Each end of a pool robot's two brush rollers needs a piece that joins the roller tube to its driving stub shaft; with four per robot that makes 240,000 a year. Measured from the tube's end face, the shaft's shoulder stands 2.5 mm outside and a stationary bearing flange at least 3 mm outside. From the shoulder a hexagon, 13.9 mm across flats, reaches 18 mm inward, and a 4.2 mm thread-forming screw comes through its end with 10.5 mm to bite. The tube has a 40 mm bore with two opposite inner ridges, 18 mm wide, that stand in to 16.8 mm from the axis. A jammed drive puts 3.7 N m through the joint. The roller floods in use and must drain afterwards.

The torque has to pass from a hexagon to two ridges, so the plug is two sockets in one moulding. PP with 30% glass is stiff enough, takes up hardly any water and stands chlorine.

A flange 2.5 mm thick and 48 mm across rests on the tube's end and meets the shaft's shoulder. The barrel is 40.06 mm for its first 6 mm, for a light press, and then tapers by 2° so that it finds the bore. Two slots 18.2 mm wide straddle the ridges. At 3.7 N m each ridge carries 107 N on a flank about 1 x 15 mm, or 7 MPa.

The hexagonal socket is 14.1 mm across flats and 18 mm deep, with a screw boss behind it. The screw only holds the shaft in. Around the socket the plug is hollow, which keeps the walls even, and four 5 mm holes in the flange flood and drain the tube.

The part in build123d (millimetres):

```python
"""End plug."""

import math
from build123d import *

WALL = 2.5
ROOT_R = WALL / 4
DRAFT = 0.7
FIT_DRAFT = 0.55
BOTH = (-1, 1)
BOSS_D = 8.4
PILOT = 3.3
HEX_AF, HEX_L = 14, 18
CORE_D, CORE_WALL, PLUG_FLANGE = 44, 2, 2.5
GROOVE_W = 14


def lean(z0, z1, draft=DRAFT):
    return abs(z1 - z0) * math.tan(math.radians(draft))


def polar(r, angle):
    return r * math.cos(math.radians(angle)), r * math.sin(math.radians(angle))


def post(x, y, z0, z1, d, draft=DRAFT):
    base = Plane((x, y, z0), z_dir=(0, 0, math.copysign(1, z1 - z0)))
    return Solid.make_cone(d / 2, d / 2 - lean(z0, z1, draft), abs(z1 - z0), base) if draft else Solid.make_cylinder(d / 2, abs(z1 - z0), base)


def inset(points, by):
    """The polygon with every side moved inward."""
    area = sum(a[0] * b[1] - a[1] * b[0] for a, b in zip(points, points[1:] + points[:1]))
    moved = []
    for a, b, c in zip(points[-1:] + points, points, points[1:] + points[:1]):
        u, v = (Vector(*b) - Vector(*a)).normalized(), (Vector(*c) - Vector(*b)).normalized()
        step = Vector(-u.Y - v.Y, u.X + v.X) * (math.copysign(1, area) * by / (1 + u.dot(v)))
        moved.append((b[0] + step.X, b[1] + step.Y))
    return moved


def outline(points, z=0, r=0):
    """A closed polygon at height z with its corners rounded, all alike or each by its own radius."""
    if not r:
        return Wire.make_polygon([(*p, z) for p in points])
    corners = []
    for a, b, c, r in zip(points[-1:] + points, points, points[1:] + points[:1], r if isinstance(r, list) else [r] * len(points)):
        a, b, c = Vector(*a, z), Vector(*b, z), Vector(*c, z)
        u, v = (a - b).normalized(), (c - b).normalized()
        half = math.acos(u.dot(v)) / 2
        corners.append((b + u * (r / math.tan(half)), b + (u + v).normalized() * (r / math.sin(half) - r), b + v * (r / math.tan(half))))
    return Wire([e for p, q in zip(corners, corners[1:] + corners[:1]) for e in (Edge.make_three_point_arc(*p), Edge.make_line(p[2], q[0]))])


def ruled(*wires):
    return Solid.make_loft(list(wires), ruled=True)


def prism(points, z0, z1, r=0, draft=DRAFT):
    if not draft:
        return Solid.extrude(Face(outline(points, z0, r)), (0, 0, z1 - z0))
    by = lean(z0, z1, draft)
    return ruled(outline(points, z0, r), outline(inset(points, by), z1, r and max(r - by, 0.3)))


def block(x0, x1, y0, y1, z0, z1, r=0, draft=DRAFT):
    return prism([(x0, y0), (x1, y0), (x1, y1), (x0, y1)], z0, z1, r, draft)


def cut(*tools):
    add(list(tools), mode=Mode.SUBTRACT)


def corners(shape, hollow=True, where=None):
    """The edges along which two faces meet in a sharp inside corner, or in an outside one; where picks them by their middles."""
    sides = {}
    for face in shape.faces():
        for edge in face.edges():
            sides.setdefault(edge, []).append((face.normal_at(edge @ 0.5), edge % 0.5))
    sharp = lambda a, way, b, _: a.get_angle(b) > 35 and (a.cross(b).dot(way) < 0) == hollow
    return [edge for edge, pair in sides.items() if len(pair) == 2 and sharp(*pair[0], *pair[1]) and (not where or where(edge @ 0.5))]


def hexagon(af, x=0, y=0, turn=0):
    return [(x + p[0], y + p[1]) for p in (polar(af / math.sqrt(3), turn + 60 * k) for k in range(6))]


bore, floor = CORE_D - 2 * CORE_WALL, PLUG_FLANGE - HEX_L
with BuildPart() as plug:
    add([post(0, 0, 0, PLUG_FLANGE, CORE_D + 4), post(0, 0, 0, -6, bore + 0.06, 0), post(0, 0, -6, -15, bore + 0.06, 2), post(0, 0, -15, -16, bore + 0.06 - 2 * lean(6, 15, 2), 30)])
    cut(post(0, 0, -16, 0, bore - 4.6))
    add([prism(hexagon(HEX_AF + 5), 0, floor - WALL), post(0, 0, floor - WALL, floor - 14, BOSS_D)])
    fillet(corners(plug.part, where=lambda p: math.hypot(p.X, p.Y) < bore / 2 - 1), ROOT_R)
    key = GROOVE_W / 2 + CORE_WALL + 0.1
    cut(*(block(s * 15, s * 22, -key, key, 0, -17, 0, -DRAFT) for s in BOTH))
    cut(prism(hexagon(HEX_AF + 0.1), PLUG_FLANGE, floor), post(0, 0, floor, floor - 14, PILOT + 0.1, FIT_DRAFT))
    # holes that flood and drain the core
    cut(*(post(*polar(14, 45 + 90 * k), 0, PLUG_FLANGE, 5, 0) for k in range(4)))

result = plug.part
```
